This link joins a robot's elbow to its wrist. Datum: wrist centre, x forward, y along the wrist's pivot.

- Elbow collar: face at x = −488, spigot Ø72 by 4 with a wire bush's flange, 2.8 thick, in front of it, six M6 threads on Ø104 from 30° off y, Ø5 dowel at y = 52.
- Pivot drive: flange Ø93 at y = −53, body Ø72, six M5 on Ø82.
- Pivot bearing pin: flange at y = 53, spigot Ø43, four M4 on Ø52.
- Wrist: 88 wide, turns ±115°, sweeps 59 mm behind the pivot; its nose is Ø80 to 71 mm out.
- Motor: 60 square, 103 long, from y = −53 at x = −150, belted to the drive. Its plate takes M4 at ±38 in x and ±22 in z.

A harness runs through. Peak loads: 412 N·m bending, 137 N·m twist. Light weight matters. IP54; 400 a year.

A hollow, light link with a fork at one end suits a cored sand casting in A356-T6.

The neck is a Ø72 tube with a Ø62 bore and six low ribs. Without the ribs its section modulus is 16,500 mm³, so 412 N·m gives 25 MPa. The bore passes the harness.

The head is 134 wide and 116 high. The motor lies across it, and both sides open for belt and wires, each with a face for a cover on seven M4 screws.

The fork is cored 94 wide. Two lands inside are milled to 90, so the wrist runs 1 mm from machined metal and 3 mm from raw. The throat lies 65 mm behind the pivot and slopes back above and below, which lets the nose swing to 115°.

The root flange is 14 thick, spot-faced to 12 under the M6 heads. Scallops between the ribs make room for the key.

The part in build123d (millimetres):

```python
"""Forearm."""

import math
from collections import namedtuple
from functools import cache
from build123d import *

ELBOW_OFFSET = 160
FOREARM_LENGTH = 620
PITCH = {3: 0.5, 4: 0.7, 5: 0.8, 6: 1, 8: 1.25, 10: 1.5, 14: 2}
CLEAR = {3: 3.4, 4: 4.5, 5: 5.5, 6: 6.6, 8: 9, 10: 11, 14: 15}
STOCK = 3
LEAD = 0.5  # lead-in chamfers
PRESS, SLIDE = 0.02, 0.02  # the dowel's interference in the collar, and its play in this link
DRILL_POINT = 140
Holes = namedtuple("Holes", "seat points d depth pitch through", defaults=(0, True))
Bore = namedtuple("Bore", "seat d depth")
Notch = namedtuple("Notch", "seat radius angle depth wide", defaults=(5, 4))
NOTCH_RUN = 14
WAYS = {"+x": ((1, 0, 0), (0, 1, 0)), "-x": ((-1, 0, 0), (0, -1, 0)), "+y": ((0, 1, 0), (-1, 0, 0)),
        "-y": ((0, -1, 0), (1, 0, 0)), "+z": ((0, 0, 1), (1, 0, 0)), "-z": ((0, 0, -1), (1, 0, 0))}


def seat(way, x=0, y=0, z=0):
    return Plane((x, y, z), x_dir=WAYS[way][1], z_dir=WAYS[way][0])


def polar(radius, angle):
    return radius * math.cos(math.radians(angle)), radius * math.sin(math.radians(angle))


def ring(circle, count, start=0):
    return [polar(circle / 2, start + 360 * k / count) for k in range(count)]


def grid(width, height, x=0, y=0):
    return [(x + i * width / 2, y + j * height / 2) for i, j in ((1, 1), (-1, 1), (-1, -1), (1, -1))]


def tapped(on, points, d, depth, through=False, pitch=None):
    return Holes(on, points, d, depth, pitch or PITCH[d], through)


def spot_faces(holes, d, height):
    """Flat seats for the heads over these holes."""
    return Holes(holes.seat.offset(height), holes.points, d, height, 0, False)


def drill_depth(holes):
    return holes.depth + 3 * holes.pitch


Wave = namedtuple("Wave", "flange thick circle count screw body output out_circle out_count out_screw")
WAVE_20 = Wave(93, 8, 82, 6, 5, 72, 50, 30, 8, 5)
J4_CENTRES = 59.9
J5_CENTRES = 150


def case_points(unit):
    return ring(unit.circle, unit.count, 180 / unit.count)


ELBOW_NOSE = 117
J4_NOSE = seat("+x", ELBOW_NOSE, 0, ELBOW_OFFSET)
BULKHEAD, BULKHEAD_THICK = seat("-x", -60, 0, ELBOW_OFFSET), 10
J4_MOTOR_SEAT = seat("-x", BULKHEAD.origin.X, 0, ELBOW_OFFSET - J4_CENTRES)
MOTOR_WINDOW = 66
PLATE_RECESS, PLATE_RECESS_R = (94, 66), 10
J4_PLATE_TAPS = tapped(J4_MOTOR_SEAT, grid(76, 44), 4, BULKHEAD_THICK, True)
COLLAR_SEAT = J4_NOSE.offset(1)
COLLAR_THICK = 14
COLLAR_SPIGOT = 72
COLLAR_TAPS = tapped(Plane.XY.offset(COLLAR_THICK), ring(104, 6, 30), 6, COLLAR_THICK, True)
DOWEL = 5
COLLAR_DOWEL = Holes(COLLAR_TAPS.seat, [(52, 0)], DOWEL - PRESS, 7, 0, False)
FORE_ROOT = COLLAR_SEAT.origin.X + COLLAR_THICK - FOREARM_LENGTH
FORE_FLANGE_R, FORE_FLANGE_THICK, FORE_GRIP = 60, 14, 12  # the last under the screws, on their spot faces
FORE_NECK = [(-481, 56, 56, 1, 2), (-472, 48, 48, 6, 2), (-458, 41, 41, 7, 2), (-435, 37, 37, 6.5, 2), (-380, 36, 36, 6, 2), (-310, 37, 37, 6, 2),
             (-272, 41, 39, 6, 2), (-248, 49, 42, 5, 2), (-226, 60, 46, 2, 2.1), (-195, 64, 48, 0, 2.7), (-170, 63, 50, 0, 3.2)]
RIB_SHAPE = (1, 0.85, 0.45, 0.1, 0, 0, 0, 0, 0, 0.1, 0.45, 0.85)  # at steps of 5 degrees
NECK_BORE, NECK_FLARE = 62, [(-310, 30, 29), (-270, 36, 34), (-242, 44, 37), (-190, 44, 39)]
HEAD, HEAD_POCKET = (58, -125, -196, 42), (47.5, -125, -196, 31.5)
HEAD_HALF, FORK_HALF, FORK_CORED, CHEEK_FLOOR, CHEEK_EDGE = 67, 45, 47, 55, 4
FORK_LANDS = [Bore(seat(facing, y=side * (FORK_HALF - STOCK)), d, STOCK) for facing, side, d in (("+y", -1, 104), ("-y", 1, 66))]
THROAT = [(-88, -60), (-65, -28), (-65, 28), (-88, 60)]
FORE_FACE = seat("-x", FORE_ROOT)
FORE_SPIGOT_BORE = Bore(FORE_FACE, COLLAR_SPIGOT, 7)
FORE_HOLES = Holes(seat("+x", FORE_ROOT + FORE_GRIP), COLLAR_TAPS.points, CLEAR[6], FORE_GRIP)
FORE_DOWEL = Holes(FORE_FACE, [(-x, y) for x, y in COLLAR_DOWEL.points], DOWEL + SLIDE, 6, 0, False)
COVER_POINTS = [(52.5, 0)] + [(x, s * z) for x, z in ((-26, 52.5), (-125, 52.5), (-203, 36.5)) for s in (1, -1)]
NEAR_LAND = seat("-y", 0, -HEAD_HALF, 0)
FAR_LAND = Plane((0, HEAD_HALF, 0), x_dir=(1, 0, 0), z_dir=(0, 1, 0))
NEAR_TAPS, FAR_TAPS = tapped(NEAR_LAND, COVER_POINTS, 4, 10), tapped(FAR_LAND, COVER_POINTS, 4, 10)
J5_SEAT, TRUNNION_SEAT = NEAR_LAND.offset(-14), FAR_LAND.offset(-14)
J5_FACING = Bore(NEAR_LAND, WAVE_20.flange + 0.6, 14)
J5_BODY_BORE = Bore(J5_SEAT, WAVE_20.body, 12)
J5_CASE_TAPS = tapped(J5_SEAT, case_points(WAVE_20), WAVE_20.screw, 8, True)
J5_MOTOR_SEAT = seat("-y", -J5_CENTRES, J5_SEAT.origin.Y, 0)
J5_PLATE_RECESS = (98, PLATE_RECESS[1])
J5_PLATE_TAPS = tapped(J5_MOTOR_SEAT, J4_PLATE_TAPS.points, 4, 8, True)
TRUNNION_FACING = Bore(TRUNNION_SEAT.offset(2), 62, 2)
TRUNNION_BORE = Bore(TRUNNION_SEAT, 43, 12)
TRUNNION_TAPS = tapped(TRUNNION_SEAT, ring(52, 4, 45), 4, 8, True)
TIE_RIB_AT, TIE_RIB = (-232, 22), (22, 6)
TIE_RIB_HOLES = Holes(seat("+y", TIE_RIB_AT[0], TIE_RIB_AT[1] + TIE_RIB[1] / 2), [(0, -9), (0, 9)], 10, TIE_RIB[1])
LEAD_CLIP_TAP = tapped(FAR_LAND.offset(CHEEK_FLOOR - HEAD_HALF), [(-19, -32)], 4, CHEEK_FLOOR - FORK_CORED, True)
FORE_MARK = Notch(NEAR_LAND, HEAD[0] - 2.5, 90, HEAD_HALF - FORK_HALF)
FORE_SPOTS = spot_faces(FORE_HOLES._replace(points=ring(133, 6, 30)), 40, 20)  # scallops between the ribs
FOREARM_THREADS = [NEAR_TAPS, FAR_TAPS, J5_CASE_TAPS, J5_PLATE_TAPS, TRUNNION_TAPS, LEAD_CLIP_TAP]


def spin(points, on=Plane.XY, mode=Mode.ADD):
    """Revolves a half section, given as radius and height, about the seat's normal."""
    section = Face(Wire.make_polygon([on.from_local_coords((r, 0, z)) for r, z in points]))
    revolve(section, Axis(on.origin, on.z_dir), mode=mode)


def disc(d, low, high, on=Plane.XY, mode=Mode.ADD, at=(0, 0)):
    centre = Plane(on.from_local_coords((*at, low)), x_dir=on.x_dir, z_dir=on.z_dir)
    add(Solid.make_cylinder(d / 2, high - low, centre), mode=mode)


def pad(outline, low, high, on=Plane.XY, mode=Mode.ADD, taper=0):
    extrude(on.offset(low) * outline, amount=high - low, dir=on.z_dir, taper=taper, mode=mode)


def bore(*bores):
    """Machined seats, each with its lead-in."""
    for on, d, depth in bores:
        spin([(0, -depth), (d / 2, -depth), (d / 2, -LEAD), (d / 2 + LEAD, 0), (0, 0)], on, Mode.SUBTRACT)


def notch(*notches):
    for on, radius, angle, depth, wide in notches:
        pad(egg(polar(radius + wide / 2, angle), wide / 2, polar(radius + NOTCH_RUN, angle), wide / 2), -depth, 0.5, on, Mode.SUBTRACT)


def recess(*bores):
    for on, d, depth in bores:
        disc(d, -depth, 0, on, Mode.SUBTRACT)


def drill(*sets):
    """Plain and tapped holes; a blind thread has its pilot hole and drill point below it."""
    for holes in sets:
        r, core = holes.d / 2, (holes.d - holes.pitch) / 2
        section = [(0, 0.5), (r, 0.5), (r, -holes.depth), (0, -holes.depth)]
        if holes.pitch and not holes.through:
            tip = drill_depth(holes) + core / math.tan(math.radians(DRILL_POINT / 2))
            section[3:] = [(core, -holes.depth), (core, -drill_depth(holes)), (0, -tip)]
        tool = Solid.revolve(Face(Wire.make_polygon([(x, 0, z) for x, z in section])), 360, Axis.Z)
        add([holes.seat.location * Pos(x, y) * tool for x, y in holes.points], mode=Mode.SUBTRACT)


def rounded(width, height, radius):
    with BuildSketch(mode=Mode.PRIVATE) as outline:
        RectangleRounded(width, height, radius)
    return outline.face()


def polygon(points, radius=0):
    with BuildSketch(mode=Mode.PRIVATE) as outline:
        Polygon(*points, align=None)
        if radius:
            fillet(outline.vertices(), radius)
    return outline.face()


def ellipse(half_long, half_wide, x=0, y=0):
    return Face(Wire([Edge.make_ellipse(half_long, half_wide, Plane((x, y, 0)))]))


def egg(big, big_r, small, small_r, less=0):
    """Two circles and their common tangents."""
    a, b = Vector(big), Vector(small)
    way = math.degrees(math.atan2((b - a).Y, (b - a).X))
    spread = math.degrees(math.acos((big_r - small_r) / (b - a).length))
    p = [a + Vector(polar(big_r - less, way + t)) for t in (spread, 180, -spread)]
    q = [b + Vector(polar(small_r - less, way + t)) for t in (-spread, 0, spread)]
    return Face(Wire([Edge.make_three_point_arc(*p), Edge.make_line(p[2], q[0]), Edge.make_three_point_arc(*q), Edge.make_line(q[2], p[0])]))


def paddle(nose_r, knee, tail, tail_r, less=0):
    """The side view of the forearm's head: a round nose, straight sides, and arcs that close on a round tail."""
    r, t = nose_r - less, tail_r - less
    turn = 2 * math.degrees(math.atan2(r - t, knee - tail))
    x, y = polar(t, 90 + turn)
    return Face(Wire([Edge.make_three_point_arc((0, -r), (r, 0), (0, r)), Edge.make_line((0, r), (knee, r)),
                      Edge.make_tangent_arc((knee, r), (-1, 0), (tail + x, y)),
                      Edge.make_three_point_arc((tail + x, y), (tail - t, 0), (tail + x, -y)),
                      Edge.make_tangent_arc((tail + x, -y), polar(1, -turn), (knee, -r)), Edge.make_line((knee, -r), (0, -r))]))


def ribbed(half_wide, half_high, rib, n):
    heights = RIB_SHAPE * 6
    points = [Vector((half_wide + rib * h) * c, (half_high + rib * h) * s) / (abs(c) ** n + abs(s) ** n) ** (1 / n)
              for h, (c, s) in zip(heights, ring(2, len(heights)))]
    return Face(Wire([Edge.make_spline(points, periodic=True, parameters=list(range(len(points) + 1)))]))


def even(rows, count=20):
    """Rows at even steps, on curves that pass through the given ones and never overshoot them."""
    steps = [math.hypot(b[0] - a[0], max(abs(v - u) for u, v in zip(a[1:], b[1:]))) for a, b in zip(rows, rows[1:])]
    rates = [[(v - u) / h for u, v in zip(a, b)] for a, b, h in zip(rows, rows[1:], steps)]
    slopes = [rates[0], *([2 * p * q / (p + q) if p * q > 0 else 0 for p, q in zip(a, b)] for a, b in zip(rates, rates[1:])), rates[-1]]
    out = []
    for i in range(count):
        s, k = i * sum(steps) / (count - 1), 0
        while k < len(steps) - 1 and s > steps[k]:
            s, k = s - steps[k], k + 1
        t, h = s / steps[k], steps[k]
        out.append([(1 + 2 * t) * (1 - t) ** 2 * a + t * (1 - t) ** 2 * h * p + t * t * (3 - 2 * t) * b + t * t * (t - 1) * h * q
                    for a, b, p, q in zip(rows[k], rows[k + 1], slopes[k], slopes[k + 1])])
    return out


def blend(sections, on=Plane.XY, mode=Mode.ADD, ruled=False):
    """Lofts through outlines, each at its height over the seat."""
    add(Solid.make_loft([(on.offset(height) * outline).outer_wire() for height, outline in sections], ruled), mode=mode)


@cache
def forearm_skin():
    with BuildPart() as skin:
        pad(paddle(*HEAD), -HEAD_HALF - 6, HEAD_HALF + 6, Plane.XZ)
        blend([(x, ribbed(*sizes)) for x, *sizes in even(FORE_NECK, 28)], Plane.YZ)
        spin([(0, 8), (FORE_FLANGE_R, 8), (FORE_FLANGE_R, 2 - FORE_FLANGE_THICK), (FORE_FLANGE_R - 2, -FORE_FLANGE_THICK),
              (0, -FORE_FLANGE_THICK - 16)], FORE_FACE)
    return skin.part


@cache
def forearm_room():
    with BuildPart() as room:
        pad(paddle(*HEAD_POCKET), -HEAD_HALF - 10, HEAD_HALF + 10, Plane.XZ)
        pad(polygon([(x - 9, z) for x, z in THROAT] + [(70, 60), (70, -60)]), -CHEEK_FLOOR, CHEEK_FLOOR, Plane.XZ, Mode.SUBTRACT)
        pad(polygon(grid(600, 200)), FORK_HALF, CHEEK_FLOOR, Plane.XZ, Mode.SUBTRACT)  # wall that carries the J5 motor
        pad(rounded(MOTOR_WINDOW, MOTOR_WINDOW - 2, 6), -12, 5, J5_MOTOR_SEAT)
        disc(NECK_BORE, FORE_ROOT - 12, HEAD[2], Plane.YZ)
        blend([(x, ellipse(wide, high)) for x, wide, high in NECK_FLARE], Plane.YZ, ruled=True)
        with BuildPart(mode=Mode.SUBTRACT):  # rib that the harness is tied to
            pad(Pos(*TIE_RIB_AT) * rounded(*TIE_RIB, 2), -60, 60)
            drill(TIE_RIB_HOLES)
        disc(WAVE_20.body - 2 * STOCK, -12, 5, J5_SEAT)
        disc(TRUNNION_BORE.d - 2 * STOCK, -12, 5, TRUNNION_SEAT)
        with BuildPart():  # gap of the fork, between cheeks with rounded edges
            pad(polygon(THROAT + [(70, 70), (70, -70)], 2), -FORK_CORED - CHEEK_EDGE, FORK_CORED + CHEEK_EDGE, Plane.XZ)
            with BuildPart(mode=Mode.SUBTRACT) as cheeks:
                for low in (FORK_CORED, -HEAD_HALF):
                    pad(egg((0, 0), HEAD[0] + 0.3, (HEAD[1], 0), HEAD[0] + 0.3), low, low + HEAD_HALF - FORK_CORED, Plane.XZ)
                fillet(cheeks.edges().filter_by(Axis.Y, reverse=True), CHEEK_EDGE)
            for on, d, stock in FORK_LANDS:
                foot = FORK_HALF - FORK_CORED - stock
                spin([(0, foot), (d / 2, foot), (d / 2 - 3, 0), (0, 0)], on, Mode.SUBTRACT)
    return room.part


with BuildPart() as forearm:
    add(forearm_skin())
    add(forearm_room(), mode=Mode.SUBTRACT)
    for face in (NEAR_LAND, FAR_LAND, FORE_FACE):
        disc(500, 0, 15, face, Mode.SUBTRACT)
    pad(rounded(*J5_PLATE_RECESS, PLATE_RECESS_R), 0, 14, J5_MOTOR_SEAT, Mode.SUBTRACT)
    recess(J5_FACING, TRUNNION_FACING, *FORK_LANDS)
    bore(FORE_SPIGOT_BORE, J5_BODY_BORE, TRUNNION_BORE)
    notch(FORE_MARK)
    drill(FORE_HOLES, FORE_SPOTS, FORE_DOWEL, *FOREARM_THREADS)

result = forearm.part
```
